A drone's leg leaves the frame at 30° from upright. Its level top block, 44 mm long and 16 mm high, and the sloping socket below it, 30 mm wide, are both 26 mm thick and must be joined by a part on each side. From the middle of the top block's upper face, x outboard and z up, M3 cross bolts pass at (−17, −8) and (17, −8) through the block, and at (6.5, −32.2) and (16.0, −48.6) through the socket. A plate lies on the block at z = 0. The skid pushes up with 150 N in a hard landing, at x = 121 mm and as much as 163 mm fore or aft of the leg. Yearly need: 400, used outdoors in dry weather.

Both blocks have the same thickness, so flat plates can join them without bending or packing. The pair works like the flanges of a beam. A push at the skid's end gives 150 × 0.163 = 24.5 N m fore and aft. Across mid-planes 28 mm apart, that is about 870 N of pull in one plate and push in the other. Shared by two bolts, this alone gives 435 / (3 × 2) = 73 MPa of bearing pressure in 2 mm sheet, which 7075-T6 carries easily.

I mill the plate from sheet and anodise it black. Its outline follows the top block, then slopes down along the socket, so all four bolts lie in one unbroken web. The upper edge stops 0.5 mm short of the plate above, so the block and not the sheet's edge takes the seat. Corners have 2 mm radii. The four holes are 3.4 mm. The shape is symmetrical through its thickness, so one part serves both sides of the leg.

CAD program (FreeCAD, mm):

```python
"""Leg cheek, drawn flat from the middle of the top block's upper face: x runs outboard, y is the brief's z, and the thickness runs along z."""

import FreeCAD as App
import Part
from FreeCAD import Vector

CLEAR = {3: 3.4, 4: 4.5}
PLATE = 2
ARM_Z, FRAME_GAP = 269, 32
FLOOR_Z = ARM_Z - FRAME_GAP / 2
LOWER_Z = FLOOR_Z - PLATE
LEG_SPACER = 6
LEG_PLATE_Z = LOWER_Z - LEG_SPACER - PLATE
TRACK, SPLAY = 444, 30
SKID_CAP_D = 25
SKID_Z = SKID_CAP_D / 2
SOCKET_AT = 200
SOCKET_W = 30
SOCKET_BOLTS = (10, 29)
CHEEK_INSET = 2.5
ROOT_X = 101
ROOT_L = 44
ROOT_H = 16
ROOT_BOLTS = 17


def mirrored(at):
    return [at, (-at[0], at[1])]


LEG = App.Placement(Vector(TRACK / 2, 0, SKID_Z), App.Rotation(Vector(0, 1, 0), -SPLAY))  # z runs up the strut from the skid's axis


def on_leg(across, along):
    """A point beside the strut, as x and z from the middle of the leg root's top."""
    at = LEG.multVec(Vector(across, 0, along))
    return at.x - ROOT_X, at.z - LEG_PLATE_Z


def rounded(points, radius, thickness=PLATE):
    corners = [Vector(x, y, 0) for x, y in points]
    plate = Part.Face(Part.makePolygon(corners + corners[:1])).extrude(Vector(0, 0, thickness))
    upright = [e for e in plate.Edges if e.BoundBox.ZLength > thickness / 2]
    return plate.makeFillet(radius, upright)


def flat_piece(plate, holes, thickness=PLATE):
    """A routed plate. holes: {diameter: places}."""
    for d, places in holes.items():
        for x, y in places:
            plate = plate.cut(Part.makeCylinder(d / 2, thickness + 2, Vector(x, y, -1)))
    return plate


half, mouth = ROOT_L / 2, SOCKET_AT + CHEEK_INSET
edge = [(-half, -0.5), (-half, -ROOT_H), on_leg(-SOCKET_W / 2, mouth), on_leg(SOCKET_W / 2 - CHEEK_INSET, mouth),
        on_leg(SOCKET_W / 2 - CHEEK_INSET, SOCKET_AT + 26), (half, -ROOT_H + 1), (half, -0.5)]
bolts = mirrored((ROOT_BOLTS, -ROOT_H / 2)) + [on_leg(0, SOCKET_AT + along) for along in SOCKET_BOLTS]

result = flat_piece(rounded(edge, 2), {CLEAR[3]: bolts})
Part.show(result)
```
